This part turns a walking robot's crankshaft into leg motion: one throw swings the left thigh, a second bends the knee.

Datum: the end of the shaft, outward positive. The shaft is 4 mm with a flat leaving 3.4 mm.
- A retaining clip on the shaft, 7 mm across, ends at −7.2.
- From −5.6 to −1.0 a plastic cover offers a plain bearing. Its bore opens outward from 7.16 to 7.26 mm. The cover's outer wall ends at 1.5.
- From 1.8 to 4.8 lies the thigh's fork, with a slot 12.1 mm wide. It needs a throw of 4 mm.
- From 5.3 to 9.6 lies the knee rod's eye, bore 5.1 mm. It needs a throw of 1.6 mm.
- A fixed wall at 9.9 closes the space.

Seen from outside, the shaft's flat faces 90° anticlockwise of the thigh's throw, and the knee's throw lies 28° clockwise of it.

An overload clutch slips at 0.21 N m: 52 N at the fork and 131 N at the rod, briefly up to 280 N near its dead centres. Speed is up to 48 rpm, indoors, 5,000 a year.

Three surfaces slide on plastic at low speed, so I mould the crank in one piece of acetal.

The hub is 9 mm at its inner end and widens outward by 0.6°, matching the taper of the bearing. Beside the eccentric it stops at 1.3, clear of the fork. A 12 mm eccentric from 2.1 to 5.0 fills the fork's slot with 0.1 mm of play. The knee pin is 5 mm across and ends at 9.6, so the wall at 9.9 keeps the crank on the shaft without a screw.

The rod's 131 N acts about 2.45 mm from the pin's root. On a 5 mm pin with a 1.8 mm core that is 321/12.1 = 27 MPa, under half of acetal's yield. At 280 N it is 57 MPa, near yield: to be tested.

The neck between hub and eccentric, from 1.3 to 2.1, sets the hub's size. Only the overlap of the two circles is left there, and the rod pulls 6.15 mm from it. A 7 mm hub, which would suit the bearing in the brief, leaves a section modulus of about 21.4 mm³: at 280 N that is 1722/21.4 = 80 MPa, past acetal's yield of about 65. With 9 mm the neck has about 35 mm³ and sees 49 MPa. I therefore ask the cover's designer to open the bearing by the same 2 mm, so that it runs from 9.16 to 9.26 mm, and to widen the boss round it as much. Until that is agreed the crank must not be made, as its hub does not enter the bearing in the brief.

The D bore is blind, 6.8 mm long, and 0.08 mm under the shaft's diameter. The flat carries the torque, and the light press only removes play.

CAD program (CadQuery, mm):

```python
"""Left crank. Z runs outward along the shaft, whose end (the brief's datum) is at z = 21; the thigh's throw points to +X."""

import math
import cadquery as cq

WALL = 1.6
FINE_DRAFT = 0.6  # posts, seats and bores
THROW = 4  # swings the thigh 12 degrees each way
ECCENTRIC_D = 12
KNEE_THROW = 1.6  # bends the knee from 0 to 25 degrees
KNEE_LEAD = -28
CRANK_PIN_D = 5
CRANKSHAFT_D = 4
CRANKSHAFT_FLAT = 3.4
CRANKSHAFT_END = 21
CRANK_HUB_D = 9  # 7 would leave too weak a neck at the eccentric; the cover's bearing is to match
CRANK_X = (14.2, 23.1, 26, 30.6)  # hub, eccentric, pin, end
CRANK_HUB_END = 22.3  # it stays clear of the fork
CRANK_CHAMFER = 0.4


def polar(radius, angle):
    return radius * math.cos(math.radians(angle)), radius * math.sin(math.radians(angle))


def flatted(plane, d, over_flat):
    """A D section, its flat toward +y."""
    y = over_flat - d / 2
    x = math.sqrt((d / 2) ** 2 - y**2)
    return plane.moveTo(-x, y).threePointArc((0, -d / 2), (x, y)).close()


def level(z):
    return cq.Workplane("XY", origin=(0, 0, z))


hub, eccentric, pin, end = CRANK_X
knee = polar(KNEE_THROW, KNEE_LEAD)

crank = (
    level(eccentric)
    .center(THROW, 0)
    .circle(ECCENTRIC_D / 2)
    .extrude(pin - eccentric)
    .faces("<Z")
    .edges()
    .chamfer(CRANK_CHAMFER)
)

post = (
    level(hub)
    .circle(CRANK_HUB_D / 2)
    .extrude(eccentric + CRANK_CHAMFER - hub, taper=-FINE_DRAFT)
    .faces("<Z")
    .edges()
    .chamfer(CRANK_CHAMFER)
)
crank = crank.union(post)

# Beside the eccentric, the hub ends short of the fork
clearance = (
    level(CRANK_HUB_END)
    .circle((CRANK_HUB_D + 1) / 2)
    .extrude(pin - CRANK_HUB_END)
    .cut(level(CRANK_HUB_END).center(THROW, 0).circle(ECCENTRIC_D / 2).extrude(pin - CRANK_HUB_END))
)
crank = crank.cut(clearance)

# Crank pin, with a chamfer at its tip and a drafted core
stud = level(pin).center(*knee).circle(CRANK_PIN_D / 2).extrude(end - pin).faces(">Z").edges().chamfer(0.4)
core = (
    level(pin - 1)
    .center(*knee)
    .circle(CRANK_PIN_D / 2 - WALL)
    .extrude(end - (pin - 1), taper=-FINE_DRAFT)
)
crank = crank.union(stud).cut(core)

# Bore for the crankshaft, with a lead-in at its mouth
bore_d = CRANKSHAFT_D - 0.08
bore = flatted(level(hub), bore_d, CRANKSHAFT_FLAT - 0.06).extrude(CRANKSHAFT_END - hub)
lead_in = level(hub).circle(bore_d / 2 + 0.3).extrude(0.4, taper=45)
crank = crank.cut(bore).cut(lead_in)

result = crank
```
